- Floor of a wheeled vacuum pump cart, with an instrument cabinet at its right and a turbopump at its left.
- Datum: middle of the cabinet's 580 × 440 mm footprint, on the deck. Four posts stand at its corners.
- Turbopump: Ø240, 38 kg, axis 418 mm to the left. Four legs on a 146 mm square take M12 screws from below.
- Vane pump: 19 kg, centred 20 right and 20 forward. Its rubber mounts have M6 studs, 220 × 164 apart.
- Fan bracket: two M4 screws, 226 left, 45 to front and rear.
- Two frame rails lie underneath, 50.8 wide and 57.15 high, centred 180 to front and rear, from 558 left to 283 right.
- Steel plates between the rails, under the turbopump's legs, take the twist of a seizing rotor.
- Weights are estimates. Oil may drip. 100 a year.

One folded pan carries both pumps and the cabinet, and hides the rails.

- **Length, 855 mm:** 580 for the cabinet, 8 of gap, 240 for the turbopump and 27 beyond it. The width is the cabinet's 440.
- **Edges:** four flanges, 60.2 mm deep, end level with the undersides of the rails. They stiffen the rim, and the corners are closed by welding.
- **Sheet, 3.04 mm DC01:** the vane pump stands between rails 309 mm apart. Taken as 186 N in the middle of a strip 220 mm wide, it gives 186 × 309 / 4 = 14,400 N mm. Over 339 mm³ that is 42 MPa, which leaves room for bumps on the way.
- **Holes:** 13.5 mm for the legs, 6.6 for the mounts and 4.5 for the fan bracket. The sheet is only clamped between the legs and the plates below, which lead the twist into the rails.

Laser cutting puts every hole in one blank. The deck is powder coated after it is welded to the frame.

The part in OpenSCAD (millimetres):

```openscad
// Cart deck. The origin is the middle of its own top face, 137.5 left of the middle of the cabinet's footprint.

$fn = 96;

T30 = 3.04;
CLEAR_4 = 4.5;
CLEAR_6 = 6.6;
CLEAR_12 = 13.5;
CART_W = 580;
CART_D = 440;
DECK_L = 855;
DECK_RAIL_H = 57.15;
DECK_H = DECK_RAIL_H + T30;
DECK_X = (CART_W - DECK_L) / 2;
VANE_X = 20;
VANE_Y = -20;
VANE_FEET = [220, 164];
CART_FAN_X = -268;
PUMP_X = -418;
LEG_SQUARE = 146;
eps = 0.01;

function corners(w, h) = [for (i = [-1, 1], j = [-1, 1]) [i * w / 2, j * h / 2]];

module brick(w, h, z0, z1) {
    translate([-w / 2, -h / 2, z0]) cube([w, h, z1 - z0]);
}

module bore(d, z0, z1, places) {
    for (p = places)
        translate([p[0], p[1], z0]) cylinder(d = d, h = z1 - z0 + eps);
}

// A rectangle hanging from y = 0, with its two upper corners rounded.
module round_top(w, h, r) {
    hull() {
        for (s = [-1, 1]) translate([s * (w / 2 - r), -r]) circle(r);
        translate([-w / 2, -h]) square([w, h - r]);
    }
}

// Section of a bent sheet: outer radius 2 t, inner radius t.
module channel(w, h, t) {
    difference() {
        round_top(w, h, 2 * t);
        translate([0, -t]) round_top(w - 2 * t, h - t + eps, t);
    }
}

// A tray with its outer face at z = 0 and four flanges down, closed at the corners for welding.
module pan(w, d, h, t) {
    rotate([90, 0, 0])
        linear_extrude(d - 4 * t, center = true) channel(w, h, t);
    rotate([90, 0, 90])
        linear_extrude(w - 4 * t, center = true) channel(d, h, t);
    for (s = [-1, 1]) {
        translate([0, s * (d - t) / 2, 0]) brick(w, t, -h, -2 * t);
        translate([s * (w - t) / 2, 0, 0]) brick(t, d - 2 * t - 0.8, -h, -2 * t);
    }
}

BRACKET_SCREWS = [for (s = [-1, 1]) [42, s * 45]];
LEGS = corners(LEG_SQUARE, LEG_SQUARE);

difference() {
    pan(DECK_L, CART_D, DECK_H, T30);
    translate([-DECK_X, 0, 0]) {
        translate([PUMP_X, 0, 0]) bore(CLEAR_12, -2 * T30, 0, LEGS);
        translate([VANE_X, VANE_Y, 0])
            bore(CLEAR_6, -2 * T30, 0, corners(VANE_FEET[0], VANE_FEET[1]));
        translate([CART_FAN_X, 0, 0]) bore(CLEAR_4, -2 * T30, 0, BRACKET_SCREWS);
    }
}
```
